Two pressure hulls, 330 mm across and lying at x ±370 on the middle plane, must be carried in an underwater vehicle by a frame that lets them be lifted out upwards. With x from the centre line and z from that plane, each hull rests on a 3 mm rubber strip squeezed by 0.4 mm and is held down by a clamp that lands at z 70, with M10 screws 183 mm and 8 mm dowels 204 mm either side of the hull's axis. Two lifting webs end on one face (M10 at x ±20; z -35, 65, 170), a link on the other (M10 at x 0; z -40, 25, 90). Side bosses meet the outer edges at x ±610 and slide on them fore and aft, as the vehicle's polypropylene sides grow with heat, under shoulder screws with M10 threads at z ±30. Decks lie at z ±196 on M6 screws, at x ±60 above and at x ±120 and ±580 below. When the flooded vehicle hangs from its eye, the more loaded frame passes 11.8 kN to the webs. Cables run at x ±60, z 150. Yearly need: 24.

Everything here lies in one plane, so one routed 25 mm plate of 6061-T6 does the work, tapped and reamed in its edges and anodised and painted against the sea.

Each bed has a radius of 167.6 mm: the hull's 165 plus the squeezed strip. Above the hull's axis its flanks run straight up to z 70, so a hull drops in from above. Below the bed 28 mm of plate remain, and the clamp, located by its dowels, closes the bed into a ring.

A post 294 mm wide rises between the hulls to the deck. Six M10 screws join it to the lifting webs, so 11.8 kN comes to about 2 kN each. The post also has two 44 mm holes for the cables, and below them two windows with 30 mm corners save weight and let a few more leads pass.

CAD program (build123d, mm):

```python
"""Cross frame. Cradles both hulls and leads their weight to the spine"""

import math
from dataclasses import dataclass, replace
from functools import cache
from build123d import *

WIDTH = 1350
PLATE, PANEL, BELLY_T = 25, 6, 4
INSIDE = WIDTH / 2 - PLATE
FRAME_Z = 196
SIDES = (-1, 1)
GROWTH = 9  # each way, of the vehicle's polypropylene sides against its aluminium frame, over 1760 mm and 40 K
BULKHEAD_Y = (775, 2535)
FRAME_Y = (1005, 2305)
BOSS_T = 40
SPINE_T = 20
PAD, PAD_SQUEEZE = 3, 0.4
CLAMP_Z = 70
CLAMP_W = 430
CLAMP_EAR = 40
CLAMP_BOLT_X = 183
DOWEL_X = 204
DOWEL = (8, 24)
EYE_T = 20
CHANNEL_X, CHANNEL_Z, CHANNEL_D = 60, 150, 44  # the harness runs beside the spine
HULL_X = 370
WAIST_R = 165
BED_R = WAIST_R + PAD - PAD_SQUEEZE
BELOW = (Align.CENTER, Align.CENTER, Align.MAX)
DOWN = (0, 0, -1)
FORE = (0, 1, 0)


def spot(x, y, z, out, across=None):
    """A place whose z axis points along out."""
    return Location(Plane((x, y, z), across or (FORE if out[0] else (1, 0, 0)), out))


def flank(y, z, x=INSIDE):
    return [spot(s * x, y, z, (s, 0, 0), FORE) for s in SIDES]


BOSSES = [p for y in FRAME_Y for p in flank(y, 0)]
CLAMPS = [Pos(s * HULL_X, y, 0) for s in SIDES for y in FRAME_Y]
DOWELS = [Pos(s * DOWEL_X, 0, CLAMP_Z) for s in SIDES]
LINKS = [Pos(0, (a + b) / 2, 0) for a, b in zip(BULKHEAD_Y, FRAME_Y)]
SPINE_X = [s * (EYE_T + SPINE_T) / 2 for s in SIDES]
PITCH = {3: 0.5, 4: 0.7, 5: 0.8, 6: 1, 8: 1.25, 10: 1.5, 12: 1.75, 16: 2, 20: 1.5, 24: 3}
CLEARANCE = {3: 3.4, 4: 4.5, 5: 5.5, 6: 6.6, 8: 9, 10: 11, 16: 17.5}
HEAD = {3: 5.5, 4: 7, 5: 8.5, 6: 10, 8: 13, 10: 16, 16: 24}
SOCKET = {3: 2.5, 4: 3, 5: 4, 6: 5, 8: 6, 10: 8, 16: 14}
COUNTERBORE = {4: 8, 5: 11, 6: 13, 8: 18, 10: 22}
WASHER = {5: (5.3, 10, 1), 6: (6.4, 12, 1.6), 8: (8.4, 16, 1.6), 10: (10.5, 20, 2), 12: (13, 24, 2.5)}  # ISO 7089
SHOULDERED = {8: (16, 7, 5, 13), 10: (18, 9, 6, 16)}  # ISO 7379: head, its height, socket, thread length
CAP, SUNK, BUTTON, SHOULDER = "ISO4762", "ISO10642", "ISO7380", "ISO7379"
HERE = Location()


def bore(places, d, depth, start=0, home=HERE):
    """Holes from start above each place, down its axis."""
    with Locations(*[home.inverse() * p * Pos(0, 0, start) for p in places]):
        Cylinder(d / 2, depth, align=BELOW, mode=Mode.SUBTRACT)


@dataclass(frozen=True)
class Screws:
    """A screw pattern. Each place lies on the joint face and points to the head; wall is what the screw passes."""

    head: str
    d: int
    length: int
    wall: float
    places: list
    recess: float = 0
    washer: bool = False

    @property
    def shank(self):
        return self.d

    @property
    def grip(self):
        return self.wall - self.recess + (WASHER[self.d][2] if self.washer else 0)

    @property
    def depth(self):
        return math.ceil(self.length - self.grip + 4 * PITCH[self.d])

    @property
    def floors(self):
        return each(self.places, Pos(0, 0, self.wall - self.recess))

    def on(self, frames):
        return replace(self, places=[f * p for f in frames for p in self.places])

    def clear(self, home=HERE, under=0):
        bore(self.places, CLEARANCE[self.d], self.wall + under, self.wall, home)
        if self.head == SUNK:
            rim, shank = 1.12 * self.d + self.recess, CLEARANCE[self.d] / 2
            with Locations(*[home.inverse() * p * Pos(0, 0, self.wall) for p in self.places]):
                Cone(shank, rim, rim - shank, align=BELOW, mode=Mode.SUBTRACT)
        elif self.recess:
            bore(self.places, COUNTERBORE[self.d], self.recess, self.wall, home)

    def tap(self, home=HERE, depth=None):
        bore(self.places, self.d, depth or self.depth, 0, home)

    def threads(self, home=HERE):
        """The tapped holes of a bought unit."""
        own = [home.inverse() * p for p in self.places]
        return [thread(False, self.d, p.position, (p * Pos(0, 0, -self.depth)).position) for p in own]

    def copies(self):
        return placed(each(self.places, Pos(0, 0, self.grip)), make_screw(self.head, self.d, self.length))


@dataclass(frozen=True)
class SlideScrews(Screws):
    """Screws that seat on a shoulder of this length, 0.2 clear of the wall, which can grow along x in its slots."""

    @property
    def shank(self):
        return self.d + 2

    @property
    def grip(self):
        return self.length

    @property
    def depth(self):
        return math.ceil(SHOULDERED[self.d][3] + 4 * PITCH[self.d])

    def clear(self, home=HERE):
        head = WASHER[self.shank][1] if self.washer else SHOULDERED[self.d][0]
        for width, depth in ((self.shank + 0.3, self.wall), (head + 2, self.recess)):
            with BuildSketch(*[Plane(home.inverse() * p * Pos(0, 0, self.wall)) for p in self.places]) as slots:
                SlotCenterToCenter(2 * GROWTH, width)
            extrude(slots.sketch, -depth, mode=Mode.SUBTRACT)


def thread(male, d, start, end):
    return {"male": male, "d": d, "pitch": PITCH[d], "from": [round(v, 3) for v in start], "to": [round(v, 3) for v in end]}


def placed(places, piece):
    return [p * piece for p in places]


def each(frames, *places):
    return [f * p for f in frames for p in places]


BOSS_SCREWS = SlideScrews(SHOULDER, 10, 30, BOSS_T, [Pos(0, b * 30, -BOSS_T) for b in SIDES], 10.2)
SPINE_SCREWS = Screws(CAP, 10, 50, PLATE, [spot(x, y - s * PLATE / 2, z, (0, s, 0)) for s, y in zip(SIDES, FRAME_Y) for x in SPINE_X for z in (-35, 65, 170)])
LINK_L = FRAME_Y[0] - BULKHEAD_Y[0] - PLATE
LINK_SCREWS = Screws(CAP, 10, 45, PLATE, [spot(0, s * LINK_L / 2, z, (0, s, 0)) for s in SIDES for z in (-40, 25, 90)])
CLAMP_SCREWS = Screws(CAP, 10, 60, CLAMP_EAR, [Pos(s * CLAMP_BOLT_X, 0, CLAMP_Z) for s in SIDES])
STRIP_SCREWS = Screws(SUNK, 6, 20, PANEL, [Pos(s * CHANNEL_X, y, FRAME_Z) for y in (*BULKHEAD_Y, *FRAME_Y) for s in SIDES])
BELLY_SCREWS = Screws(BUTTON, 6, 16, BELLY_T, [spot(s * x, y, -FRAME_Z, DOWN) for y in (*BULKHEAD_Y, *FRAME_Y) for s in SIDES for x in (120, 580)])


def revolved(*outline, mode=Mode.ADD):
    """A body of revolution about z, from (radius, z) corners; a third number rounds that corner."""
    revolve(outlined(Plane.XZ, *outline), Axis.Z, mode=mode)


def outlined(plane, *corners):
    """A sketch from corners; a third number rounds that corner."""
    with BuildSketch(plane) as sketch:
        Polygon(*[c[:2] for c in corners], align=None)
        for u, v, r in [c for c in corners if len(c) == 3]:
            fillet(sketch.vertices().sort_by_distance((u, v, 0))[0], r)
    return sketch.sketch


def mirrored(half):
    """The corners of an outline that is alike on both sides."""
    return [*half, *[(-u, *rest) for u, *rest in reversed(half)]]


def window(us, vs, corner):
    with Locations((sum(us) / 2, sum(vs) / 2)):
        RectangleRounded(abs(us[1] - us[0]), abs(vs[1] - vs[0]), corner, mode=Mode.SUBTRACT)


def round_holes(d, *centres):
    with Locations(*centres):
        Circle(d / 2, mode=Mode.SUBTRACT)


DOWEL_HOLE = DOWEL[1] / 2 + 3


def hexagon(across, z0, z1, mode=Mode.ADD):
    with BuildSketch(Plane.XY.offset(z0)) as sketch:
        RegularPolygon(across / 2, 6, major_radius=False)
    extrude(sketch.sketch, z1 - z0, mode=mode)


@cache
def make_screw(head, d, length):
    r = d / 2
    shank = [(0, -length), (r - 0.1 * d, -length), (r, 0.1 * d - length)]
    with BuildPart() as screw:
        if head == CAP:
            revolved(*shank, (r, 0), (HEAD[d] / 2, 0), (HEAD[d] / 2, 0.9 * d), (HEAD[d] / 2 - 0.1 * d, d), (0, d))
            hexagon(SOCKET[d], 0.45 * d, d, Mode.SUBTRACT)
        elif head == SHOULDER:
            across, height, socket, threaded = SHOULDERED[d]
            tip = -length - threaded
            revolved((0, tip), (r - 0.1 * d, tip), (r, tip + 0.1 * d), (r, -length), (r + 1, -length), (r + 1, 0), (across / 2, 0), (across / 2, height - 0.8), (across / 2 - 0.8, height), (0, height))
            hexagon(socket, 0.4 * height, height, Mode.SUBTRACT)
        elif head == SUNK:
            revolved(*shank, (r, r - 1.12 * d), (1.12 * d, 0), (0, 0))
            hexagon(SOCKET[d] * 0.8, -0.44 * d, 0, Mode.SUBTRACT)
        else:
            revolved(*shank, (r, 0), (0.875 * d, 0), (0.875 * d, 0.1 * d), (0.7 * d, 0.35 * d), (0.42 * d, 0.55 * d), (0, 0.55 * d))
            hexagon(SOCKET[d] * 0.8, 0.2 * d, 0.55 * d, Mode.SUBTRACT)
    return screw.part


home, post = Pos(0, FRAME_Y[0], 0), HULL_X - CLAMP_W / 2 - 8
with BuildPart() as frame:
    with BuildSketch(Plane.XZ) as outline:
        add(outlined(Plane.XY, *mirrored([(INSIDE - BOSS_T, -FRAME_Z), (INSIDE - BOSS_T, CLAMP_Z), (post, CLAMP_Z, 7), (post, FRAME_Z, 10)])))
        with Locations(*[(s * HULL_X, CLAMP_Z) for s in SIDES]):
            SlotCenterToCenter(2 * CLAMP_Z, 2 * BED_R, rotation=90, mode=Mode.SUBTRACT)
        chamfer([v for v in outline.vertices() if abs(v.Y - CLAMP_Z) < 0.1 and abs(abs(abs(v.X) - HULL_X) - BED_R) < 0.1], 3)
        round_holes(CHANNEL_D, *[(s * CHANNEL_X, CHANNEL_Z) for s in SIDES])
        for s in SIDES:
            window((s * 50, s * 145), (-140, 20), 30)
    extrude(amount=PLATE / 2, both=True)
    for pattern in (SPINE_SCREWS, LINK_SCREWS.on(LINKS)):
        pattern.clear(home)
    for pattern in (BOSS_SCREWS.on(BOSSES), STRIP_SCREWS, BELLY_SCREWS, CLAMP_SCREWS.on(CLAMPS)):
        pattern.tap(home)
    bore(each(CLAMPS, *DOWELS), DOWEL[0], DOWEL_HOLE, 0, home)

result = frame.part
```
